- Purpose: absorb the blow when a robot's turret is driven past its end. One pad sits at each side of a sliding steel block.
- Datum: centre of the floor of the slot that holds them. The slot is 140 mm long and 40 mm wide, open above, with 6.5 mm corner radii.
- The block is 33 mm long and rests in the middle.
- An M16 bolt runs the length of the slot, 15 mm above its floor, and passes through pads and block.
- The turret's dog sweeps over the pads 34 mm above the floor.
- Energy: 190 J, taken before the pad is squeezed to half its length.
- At rest the block must not rattle.
- Workshop air, some oil and grease.
- Needed: 800 a year.

190 J in so small a slot needs a material that stores and damps a lot of energy per volume. A steel spring of this size would throw the turret back. I use urethane of 95 Shore A, milled from plate, as 800 simple blocks a year don't justify a mould.

Each side has (140 − 33) / 2 = 53.5 mm. The pad is 53.8 mm long, so both are squeezed by 0.3 mm and hold the block still.

It is 32 mm wide and 28 mm high. That leaves 4 mm at each side and an open top for the urethane to bulge into, and the dog passes 6 mm above. Less the hole, the volume is about 36.5 cm³, so the blow puts in 5.2 J/cm³. I estimate that it takes 220 J at half length; a drop test must confirm that.

A 16.5 mm hole runs on the bolt, which keeps the pad from buckling. The upright corners are rounded 3 mm, because square ones would foul the slot's rounded ends.

The part in build123d (millimetres):

```python
"""Swing pad. The origin is the middle of its underside, which lies on the slot's floor, 43.25 mm from the datum along the slot; y runs along the slot."""

import math
from dataclasses import dataclass, replace
from build123d import *

X, Y, Z = Vector(1, 0, 0), Vector(0, 1, 0), Vector(0, 0, 1)
FLOOR = Pos(0, 0, 0)
LEAD = 0.5  # lead-in chamfer
DRILL_POINT = 140


def at(origin, way=Z, x=None):
    """A place whose z points along way."""
    return Plane(origin, x or (Y if abs(way.X) > 0.5 else X), way).location


def point(place, *spot):
    return (place * Pos(*spot)).position


def heading(place, way=Z):
    return point(place, way) - place.position


def both(size, middle=0):
    return (middle - size, middle + size)


@dataclass
class Holes:
    """Like holes: their mouths, and the way that these look. kind: drill, flat, ream or tap."""
    mouths: list
    way: Vector
    d: float
    depth: float
    kind: str = "drill"
    pitch: float = 0
    drilled: float = 0  # depth of the drill under a tap or reamer
    tip: float = DRILL_POINT

    def on(self, place):
        back = place.inverse()
        return replace(self, mouths=[point(back, p) for p in self.mouths], way=heading(back, self.way))

    def section(self):
        r = self.d / 2
        if self.kind == "flat":
            return [(0, 0), (r, 0), (r, -self.depth), (0, -self.depth)]
        core = {"drill": r, "ream": r - 0.1, "tap": r - self.pitch / 2}[self.kind]
        under = [(core, -self.depth), (core, -self.drilled)] if self.drilled else []
        return [(0, 0), (r, 0), (r, -self.depth), *under, (0, -(self.drilled or self.depth) - core / math.tan(math.radians(self.tip / 2)))]


def box(x0, x1, y0, y1, r=0):
    return [(x0, y0, r), (x1, y0, r), (x1, y1, r), (x0, y1, r)]


SWING_STOP, SWING_PAD, SWING_PAD_SQUEEZE, SWING_SLOT = (32, 33, 50), (32, 28), 0.3, (40, 140)
SWING_PAD_LENGTH = (SWING_SLOT[1] - SWING_STOP[1]) / 2 + SWING_PAD_SQUEEZE
GUIDE_HEIGHT = 15
GUIDE_HOLE = 16.5


def corners(points):
    """For each corner (x, y, radius) of an outline: its point, or the start, middle and end of its round."""
    spots, found = [Vector(p[0], p[1]) for p in points], []
    for k, p in enumerate(spots):
        r = points[k][2] if len(points[k]) > 2 else 0
        a, b = (spots[k - 1] - p).normalized(), (spots[(k + 1) % len(spots)] - p).normalized()
        half = math.radians(a.get_angle(b)) / 2
        found.append([p + a * (r / math.tan(half)), p + (a + b).normalized() * (r / math.sin(half) - r), p + b * (r / math.tan(half))] if r else [p])
    return found


def joined(arcs):
    edges = []
    for this, following in zip(arcs, arcs[1:] + arcs[:1]):
        if len(this) == 3:
            edges.append(Edge.make_three_point_arc(*this))
        if (following[0] - this[-1]).length > 1e-5:
            edges.append(Edge.make_line(this[-1], following[0]))
    face = Face(Wire(edges))
    return face if face.normal_at().Z > 0 else -face


def sketch(points):
    """A closed outline through corners (x, y) or (x, y, radius)."""
    return joined(corners(points))


def turned(section, place=FLOOR):
    """A solid of revolution about the z of place, from corners (radius, z)."""
    return place * Solid.revolve(Plane.XZ * sketch(section), 360, Axis.Z)


def bore(place, *steps):
    """A stepped bore (diameter, depth) into the face at place, with a lead-in at each mouth."""
    section, z = [(0, 0)], 0
    for d, depth in steps:
        section += [(d / 2 + LEAD, -z), (d / 2, -z - LEAD), (d / 2, -depth)]
        z = depth
    return turned([*section, (0, -z)], place)


def cut(*shapes):
    add(list(shapes), mode=Mode.SUBTRACT)


def machine(bores=(), holes=()):
    for place, *steps in bores:
        cut(bore(place, *steps))
    for flat in (True, False):
        tools = [at(p, h.way) * tool for h in holes if (h.kind == "flat") == flat for tool in [turned(h.section())] for p in h.mouths]
        if tools:
            cut(*tools)


def centred(size, r=0):
    return box(*both(size[0] / 2), *both(size[1] / 2), r)


def guide_hole(length):
    return [Holes([Vector(0, length / 2, GUIDE_HEIGHT)], Y, GUIDE_HOLE, length + 1)]


SWING_PAD_OUTLINE = centred((SWING_PAD[0], SWING_PAD_LENGTH), 3)

with BuildPart() as pad:
    extrude(sketch(SWING_PAD_OUTLINE), SWING_PAD[1])
    machine(holes=guide_hole(SWING_PAD_LENGTH))

result = pad.part
```
